A camera head photographs vines under its own flash. This part carries the lamps' circuit board and takes away their heat. Datum: centre of its front, in mm.
- Head: 280 x 176; two lenses look through an opening of 158 x 66
- Twelve lamps, 0.4 W mean each, at (±23.5 and ±70.5, ±68) and (±115, ±25); each has two M3 screws from the front, 14.5 either side of its centre: above and below in the rows, left and right at the sides
- Lens hood: M3 from the front at (±89, 0) and (±45, ±43.5)
- Heat sinks behind both ends: M3 screws pass through at x = ±133, y = ±6 and ±83
- Housing behind: 3.5 mm screws pass through at (±47, ±81)
- Lamp lead, 6 mm, at (0, 79)
- No stray reflections; outdoors
- 20 a year

The middle lamps sit some 70 mm from the nearest heat sink, so the plate must conduct sideways. In 4 mm aluminium the band above the opening has a section of 55 x 4 mm. Two lamps' 0.8 W over 70 mm then cost about 2 K, which is little.

The same 4 mm gives the lamp and hood screws almost seven turns of M3 thread. All thirty are tapped straight into the plate, so no nuts are needed behind it, where the heat sinks lie flat against both ends.

I laser-cut it from 5052-H32 to the head's outline, with the lens opening rounded to 8 mm. Screws that go on into heat sinks or housing get clearance holes. A slot 8 mm high and about 15 long passes the lead, whose two cores spread to their joints on the board.

Black anodising protects the metal and keeps it from throwing light back at the lenses.

The part in CadQuery (millimetres):

```python
"""Lamp plate."""

import cadquery as cq

HEAD_W = 280
HEAD_H = 176
TUNNEL = (158, 66)
TUNNEL_R = 8
LAMP_PLATE_T = 4
LAMP_PITCH = 47
LAMP_ROW = 68
LAMP_SIDE = (115, 25)
LAMP_SCREW_R = 14.5
LAMPS = [((k - 1.5) * LAMP_PITCH, LAMP_ROW) for k in range(4)] + [(LAMP_SIDE[0], LAMP_SIDE[1]), (LAMP_SIDE[0], -LAMP_SIDE[1])]
LAMPS += [(-x, -y) for x, y in LAMPS]
HOOD_SCREW_X = 89
HOOD_SCREW_GRID = (90, 87)
PLATE_SCREWS = (2 * LAMP_PITCH, 162)
LAMP_LEAD = (0, 79)
LEAD_PITCH = 7.2
SINK_W = 87
FIN_PITCH = 7
FINS = 13
SINK_SCREW_X = 133
CLEAR = {3: 3.4, 4: 4.5, 5: 5.5, 6: 6.6, 8: 9}
BOTH = (-1, 1)


def grid(size):
    """The four corners of a rectangle about the origin."""
    return [(a * size[0] / 2, b * size[1] / 2) for a in BOTH for b in BOTH]


HOOD_SCREWS = [(side * HOOD_SCREW_X, 0) for side in BOTH] + grid(HOOD_SCREW_GRID)
LAMP_SCREWS = [
    (x, y + side * LAMP_SCREW_R) if abs(y) == LAMP_ROW else (x + side * LAMP_SCREW_R, y)
    for x, y in LAMPS
    for side in BOTH
]
SINK_Y = (HEAD_H - SINK_W) / 2
SINK_TAPS = [side * (FINS - 2) * FIN_PITCH / 2 for side in BOTH]
SINK_SCREWS = [(x, y + tap) for x, y in grid((2 * SINK_SCREW_X, 2 * SINK_Y)) for tap in SINK_TAPS]


def rounded_plate(width, height, radius):
    return (
        cq.Workplane("XY")
        .box(width, height, LAMP_PLATE_T, centered=(True, True, False))
        .edges("|Z")
        .fillet(radius)
    )


def lamp_plate(screw_hole):
    body = rounded_plate(HEAD_W, HEAD_H, 2).cut(rounded_plate(*TUNNEL, TUNNEL_R))
    for d, spots in ((4, grid(PLATE_SCREWS)), (CLEAR[3], SINK_SCREWS), (screw_hole, HOOD_SCREWS + LAMP_SCREWS)):
        body = body.cut(cq.Workplane("XY").pushPoints(spots).circle(d / 2).extrude(LAMP_PLATE_T))
    return body


plate = lamp_plate(3).cut(
    cq.Workplane("XY").center(*LAMP_LEAD).slot2D(LEAD_PITCH + 8, 8).extrude(LAMP_PLATE_T)
)

result = plate
```
